We need an insulating base for the main fuse of a 58 V, 200 A battery. It sits on an earthed steel panel.

Datum: midway between the fuse's ends, level with the tops of two M4 bushes at (-9, -53) and (9, 53) mm. The panel is 14 mm below.

Two steel M8 studs stand at (0, ±30.5). Their collars, 18 mm across, have seats at +13.6 and reach 16 mm down, with a sunk hexagon 5 to 9 mm below the seat. Nuts are tightened to 12 N m. Copper bars, 20 × 3 mm, arrive from the left onto both seats; the fuse lies on them. Its body is 22 × 34 mm and reaches down to +8.6.

A clear cover, 30 × 90 mm, rests at +18. Hooks 10 mm wide, midway along its long sides, catch 8.8 mm below its rim.

A circuit board ends 24 mm left of centre. Flame class V-0; 3,000 a year.

Most of the shape is insulation round awkward metal, so I mould it, in flame-retardant glass-filled PBT, which takes up little water. The studs stand in the mould and the plastic locks into their hexagons, which resist both turning and pull.

The platform's top is at 12 mm, so the collars stand 1.6 mm proud. Bar and fuse are clamped on steel, and no plastic creeps under the nut. Bosses of 24 mm close round the studs and end 2.5 mm below them.

The base is 45 × 122 mm. Its skirt stops 0.5 mm short of the panel, so only the two bushes carry it. A 24 × 36 mm window lets the fuse's body sink in, and has notches at the middle for the hooks. They catch under the 2.5 mm roof with 0.3 mm of play. A wall 6 mm high carries the cover, and is open on the left for both bars.

Underneath it is hollow, with 2.5 mm walls, 1.8 mm ribs and 1° of draft, so a plain core forms it.

The model, in FreeCAD:

```python
"""Fuse holder. Strip holder 61, moulded round two studs: a hollow base, whose ends lie on z = 0, and a platform with a low wall for the cover."""

import math

import FreeCAD as App
import Part
from FreeCAD import Vector

SIDES = (-1, 1)
MEDIUM = 2
SHEET_R = 1
NOTCH_R = 2
CLEAR = {3: 3.4, 4: 4.5, 5: 5.5, 6: 6.6, 8: 9}  # clearance holes by thread
PCB = 1.6
PANEL_T = MEDIUM
CUTOUT_PLAY = 1
ROOT_R = 0.8
PIN_ROOT = 0.4
DRAFT = 1
BUSH_LONG = 14
BMS_Y = PANEL_T + BUSH_LONG
BLOCK_H = 10
STRIP_T = 2
BUS_Y = BMS_Y + PCB + STRIP_T + BLOCK_H  # the plane of all bolted laps
FUSE_PITCH = 61
FUSE_BODY = (22, 34, 18)
HOLDER_W, HOLDER_L, HOLDER_DECK, HOLDER_WALL, HOLDER_SKIRT = 45, 122, 3.2, 2.5, 13.5
HOLDER_R, HOLDER_EDGE, HOLDER_RIB, RIB_ROOT = 6, 1, 1.8, 0.7
STUD_L, STUD_POINT, STUD_COLLAR, STUD_FOOT, STUD_KEY, STUD_FLATS, STUD_BOSS = 16, 1, 18, 16, 15, (-9, -5), 24
STUD_SEAT, STUD_PROUD = BUS_Y - BMS_Y, 1.6  # the collar's face, over the holder's bushes and over its platform
HOLDER_STUDS = [(0, s * FUSE_PITCH / 2, STUD_SEAT) for s in SIDES]
PLATFORM_W, PLATFORM_L, PLATFORM_TOP = 40, 95, STUD_SEAT - STUD_PROUD
TRAY_H, TRAY_LEDGE, TRAY_NOTCH = 6, 0.5, 25
HOLDER_HOLES = [(s * 9, s * 53) for s in SIDES]
GUARD_W = 30
GUARD_L = 90
GUARD_R = 4
LATCH_SLOT = 11
LATCH_PLAY = 0.25


def outline(width, length, r, z):
    """A rectangle round the z axis, with round corners unless r is 0."""
    a, b = width / 2 - r, length / 2 - r
    corners = [Vector(a, b, z), Vector(-a, b, z), Vector(-a, -b, z), Vector(a, -b, z)]
    if not r:
        return Part.makePolygon(corners + corners[:1])
    arcs = [Part.makeCircle(r, c, Vector(0, 0, 1), 90 * i, 90 * i + 90) for i, c in enumerate(corners)]
    edges = []
    for i, arc in enumerate(arcs):
        following = arcs[(i + 1) % 4]
        edges += [arc, Part.makeLine(arc.Vertexes[-1].Point, following.Vertexes[0].Point)]
    return Part.Wire(edges)


def drafted(width, length, r, low, high, taper=DRAFT):
    """A block with round corners that narrows from low to high."""
    inset = (high - low) * math.tan(math.radians(taper))
    top = outline(width - 2 * inset, length - 2 * inset, r - inset if r else 0, high)
    return Part.makeLoft([outline(width, length, r, low), top], True, True)


def make_fuse_stud():
    """Bar and fuse are clamped on its collar, whose face lies on z = 0, so the plastic bears none of the nut's pull.

    A sunk hexagon keys it in the moulding against turning and pulling."""
    low, high = STUD_FLATS
    collar = Part.makeCylinder(STUD_COLLAR / 2, STUD_FOOT, Vector(0, 0, -STUD_FOOT))
    stud = collar.fuse(Part.makeCylinder(8 / 2, STUD_L))  # M8
    root = [e for e in stud.Edges if isinstance(e.Curve, Part.Circle)
            and abs(e.CenterOfMass.z) < 0.01 and e.Curve.Radius < STUD_COLLAR / 2 - 0.01]
    stud = stud.makeFillet(PIN_ROOT, root)
    stud = stud.makeChamfer(STUD_POINT, [e for e in stud.Edges if e.CenterOfMass.z > STUD_L - 0.01])
    flat = Part.makeBox(STUD_COLLAR, STUD_COLLAR, high - low, Vector(STUD_KEY / 2, -STUD_COLLAR / 2, low))
    return stud.cut([flat.rotated(Vector(0, 0, 0), Vector(0, 0, 1), 60 * i) for i in range(6)])


def holder_form(hollow):
    """The fuse holder's base and the platform on it, or the room under both."""
    wall = HOLDER_WALL * hollow
    blocks = []
    for width, length, top in ((HOLDER_W, HOLDER_L, 0 if hollow else HOLDER_DECK), (PLATFORM_W, PLATFORM_L, PLATFORM_TOP - wall)):
        block = drafted(width - 2 * wall, length - 2 * wall, HOLDER_R - wall, -HOLDER_SKIRT, top)
        rim = [e for e in block.Edges if e.CenterOfMass.z > top - 0.01]
        blocks.append(block.makeFillet(ROOT_R if hollow else HOLDER_EDGE, rim))
    form = blocks[0].fuse(blocks[1]).removeSplitter()
    level = [f for f in form.Faces if f.BoundBox.ZLength < 0.01]
    step = sorted(level, key=lambda f: f.CenterOfMass.z)[1]
    inner = [w for w in step.Wires if not w.isSame(step.OuterWire)][0]
    return form.makeFillet(RIB_ROOT, inner.Edges)


def holder_bosses():
    """A boss round each stud, tied to the platform's sides by a rib; they rise from z = 0, upside down."""
    depth = PLATFORM_TOP - STUD_SEAT + STUD_FOOT
    rib = drafted(PLATFORM_W - HOLDER_WALL, HOLDER_RIB, 0, -ROOT_R, PLATFORM_TOP - HOLDER_WALL - 2 * ROOT_R)
    height = depth + ROOT_R
    end_r = STUD_BOSS / 2 - height * math.tan(math.radians(DRAFT))
    boss = Part.makeCone(STUD_BOSS / 2, end_r, height, Vector(0, 0, -ROOT_R))
    boss = boss.makeFillet(HOLDER_EDGE, [e for e in boss.Edges if e.CenterOfMass.z > depth - 0.01])
    boss = boss.fuse(rib)
    return [boss.translated(Vector(0, s * FUSE_PITCH / 2, 0)) for s in SIDES]


pockets = True

x = GUARD_W / 2 + LATCH_PLAY
holder = holder_form(False).cut(holder_form(True))
upside_down = App.Placement(Vector(0, 0, PLATFORM_TOP - HOLDER_WALL), App.Rotation(Vector(1, 0, 0), 180))
holder = holder.fuse([b.transformed(upside_down.toMatrix()) for b in holder_bosses()]).removeSplitter()

# the wall is open for both bars and both latches
low, high = PLATFORM_TOP, PLATFORM_TOP + TRAY_H
tray = drafted(GUARD_W + 2 * TRAY_LEDGE, GUARD_L + 2 * TRAY_LEDGE, GUARD_R + TRAY_LEDGE, low, high)
tray = tray.cut(drafted(GUARD_W + 2 * (TRAY_LEDGE - HOLDER_WALL), GUARD_L + 2 * (TRAY_LEDGE - HOLDER_WALL), NOTCH_R, low, high, -DRAFT))
tray = tray.cut(drafted(HOLDER_W, LATCH_SLOT + 2 * TRAY_LEDGE, 0, low, high, -DRAFT))
notch = drafted(GUARD_W, TRAY_NOTCH, 0, low, high, -DRAFT)
for s in SIDES:
    tray = tray.cut(notch.translated(Vector(-GUARD_W / 2, s * FUSE_PITCH / 2, 0)))
holder = holder.fuse(tray).removeSplitter()

# a window for the fuse's body, notched for the latches
window = Part.Face(outline(FUSE_BODY[0] + 2 * CUTOUT_PLAY, FUSE_BODY[1] + 2 * CUTOUT_PLAY, SHEET_R, PLATFORM_TOP))
window = window.extrude(Vector(0, 0, -HOLDER_WALL))
latches = Part.makeBox(2 * x, LATCH_SLOT, HOLDER_WALL, Vector(-x, -LATCH_SLOT / 2, PLATFORM_TOP - HOLDER_WALL))
holder = holder.cut(window.fuse(latches).removeSplitter())

for hole_x, hole_y in HOLDER_HOLES:
    holder = holder.cut(Part.makeCylinder(CLEAR[4] / 2, HOLDER_SKIRT + PLATFORM_TOP, Vector(hole_x, hole_y, -HOLDER_SKIRT)))
if pockets:
    stud = make_fuse_stud()
    for place in HOLDER_STUDS:
        holder = holder.cut(stud.translated(Vector(*place)))

result = holder.removeSplitter()
Part.show(result)
```
